- Job: the hull of a small flooding swimmer. It joins nose and stern, carries two paddle hinges and lets observers see them.
- Datum: centre of the front face, X rearward, Z along the hinge pins.
- Front: a disc 19.9 mm across and 1 mm thick. Rear: a disc 19.9 mm across, from X 21.8 to 27. Each has a flat 9.55 mm from the axis, toward +Y.
- Hinge beads at X 13.5, Y ±6, on both sides: shank 2.45 mm, head 2.9 mm, underside of the head at Z ±8.9.
- The paddles enter from ±Y with a sleeve 8.6 mm long in Z. Their 4 mm wide arms must stop against the hull at X 5.5.
- Afloat, −Y is up. Air from the nose, whose roof is 8 mm above the axis, must escape.
- Fresh water; limb torques up to 0.24 N mm.
- Ten a year.

Observers must see inside and most of the fittings are cemented, so I choose clear acrylic. Stock tube of 22 × 1.5 mm is sawn, faced to 27 mm and milled, then annealed, or the cement would craze the cut edges. Its wall allows 20 mm seats at both ends and still leaves 1 mm outside them. A flat in each seat clocks its disc.

One window on each side, 16 × 9 mm, does three jobs. Its 9 mm passes the 8.6 mm sleeve. Its front edge at X 5.5 is the paddle's stop, and with 2.5 mm corners that edge is straight for 4 mm, the width of the arm. Afloat, the upper window's lip is 8.4 mm above the axis, over the nose's 8 mm roof, so the air gets out.

The beads sit in 2.5 mm holes with 3 mm spot faces at Z ±8.9, since a drill and a bead's head both want a flat on a round wall. The flat ends at Y ±6.5, where the round wall drops below it, so it carries only about three fifths of the head's rim. That reaches past the hole's centre, so the head still sits square. The tight place is behind the windows, which end 0.3 mm ahead of the rear seat.

CAD program (CadQuery, mm):

```python
"""Body tube."""

import math

import cadquery as cq

LEAD_IN = 0.3
KEY_FLAT = 0.4  # a flat on the +Y side of each seat clocks its disc
TUBE_D = 22
TUBE_BORE = 19
TUBE_L = 27
SEAT_D = 20  # counterbores for the front disc (ring) and the rear disc (support)
WINDOW_L = 16
WINDOW_W = 9
WINDOW_R = 2.5
PIN_STATION = TUBE_L / 2
PIN_OFFSET = 6  # from the body's axis
SPOT_D = 3  # flat seats round the holes for the beads
SPOT_Z = 8.9
BEAD_HOLE = 2.5
RING_T = 1
SUPPORT_T = 5.2


def keyed(d, play=0):
    """The outline of a seat with its flat toward the tube's +Y, or of what fits it with that play."""
    r = (d - play) / 2
    return (
        cq.Sketch()
        .circle(r)
        .push([(r - KEY_FLAT + d / 2, 0)])
        .rect(d, d, mode="s")
        .reset()
    )


tube = cq.Workplane("YZ").circle(TUBE_D / 2).circle(TUBE_BORE / 2).extrude(TUBE_L)
for start, length in ((0, RING_T), (TUBE_L - SUPPORT_T, SUPPORT_T)):
    seat = cq.Workplane("YZ", origin=(start, 0, 0)).placeSketch(keyed(SEAT_D)).extrude(length)
    tube = tube.cut(seat)
# the seats' mouths, not the tube's outer rims
tube = (
    tube.faces("<X or >X")
    .edges()
    .filter(lambda e: e.Length() < math.pi * SEAT_D)
    .chamfer(LEAD_IN)
)

window = (
    cq.Workplane("XY")
    .box(WINDOW_L, 2 * TUBE_D, WINDOW_W)
    .edges("|Y")
    .fillet(WINDOW_R)
    .translate((PIN_STATION, 0, 0))
)
tube = tube.cut(window)

pins = [(PIN_STATION, side * PIN_OFFSET) for side in (1, -1)]
for side in (1, -1):
    spots = (
        cq.Workplane("XY", origin=(0, 0, side * SPOT_Z))
        .pushPoints(pins)
        .circle(SPOT_D / 2)
        .extrude(side * TUBE_D)
    )
    tube = tube.cut(spots)
holes = cq.Workplane("XY").pushPoints(pins).circle(BEAD_HOLE / 2).extrude(TUBE_D, both=True)

result = tube.cut(holes)
```
